Job: the shaft of a small brushless motor whose outer bell spins and carries a propeller. Heights are from the motor's mounting face.

Two 4 x 9 x 4 mm ball bearings sit at 0 to 4 and 19.5 to 23.5 mm. A 0.5 mm shim lies under the lower one. Round the shaft between the upper one and the bell, a wave washer 1 mm high pushes the bell upward with 8 N. The aluminium bell grips the shaft from 24.5 to 31.7 mm in a bore reamed 3.96 H7, whose chamfered mouth ends at 32.2 mm. Above that is a recess 7.4 mm across and 0.8 mm deep, up to the bell's top face at 33 mm. The propeller's holder sits on that face, is 11.4 mm thick at the shaft and centres on it with a 4.1 mm hole. Below the mounting face there is 4 mm of room.

The propeller pulls upward with 24 N at up to 6,500 rpm; its torque goes straight from bell to holder. The bell's grip must hold at 70 °C. For service, bell and shaft must draw out of the bearings by hand. 280 a year.

The shaft has to be tight in the bell yet loose in the bearings, and one ground diameter does both. At 3.99 h6 it is 0.010 to 0.030 mm tight in the 3.96 H7 bore and still slides through the 4 mm bearings by hand.

I use 420 stainless bar, turned, hardened and then ground, so that the inner rings do not wear it. It runs from 2.5 mm below the mounting face to 36 mm. The top 3 mm centres the propeller's holder.

Two grooves, 3.2 mm at the floor and 0.65 mm wide, take E-clips. The upper clip lands on the floor of the bell's recess and sets how far the shaft is pressed in. The lower one sits under the shim and passes the propeller's pull to the lower bearing. With the wave washer's 8 N that groove carries 32 N, which on 8 mm² is only 4 MPa. Both ends have 0.3 mm chamfers for assembly.

The part in OpenSCAD (millimetres):

```openscad
// Motor shaft.

$fn = 96;

LEAD_IN = 0.3;
MOTOR_H = 33;
SHAFT_TO = 36;
SHAFT_SLIP = 0.01;  // ground h6 this far under the bearings' bore, the shaft slides in by hand with 0.002 to 0.018 of play
SHIM_T = 0.5;
GROOVE_PLAY = 0.05;
CLIP_RECESS = [7.4, 0.8];  // the shaft is pressed in until its upper clip stops on this floor

// ball bearings 684, E-clips DIN 6799 3.2
shaft = 4;
end = -2.5;
groove = 3.2;
clip_t = 0.6;

journal = shaft - SHAFT_SLIP;  // The ground diameter of a motor's shaft.
r = journal / 2;
c = LEAD_IN;

function clip_groove(top) =
    let (floor_r = groove / 2, bottom = top - clip_t - GROOVE_PLAY)
    [[r, bottom], [floor_r, bottom], [floor_r, top], [r, top]];

function shaft_foot() =
    concat([[0, end], [r - c, end], [r, end + c]], clip_groove(-SHIM_T));

// The (radius, z) outline of a turned piece.
rotate_extrude()
    polygon(concat(
        shaft_foot(),
        clip_groove(MOTOR_H - CLIP_RECESS[1] + clip_t),
        [[r, SHAFT_TO - c], [r - c, SHAFT_TO], [0, SHAFT_TO]]
    ));
```
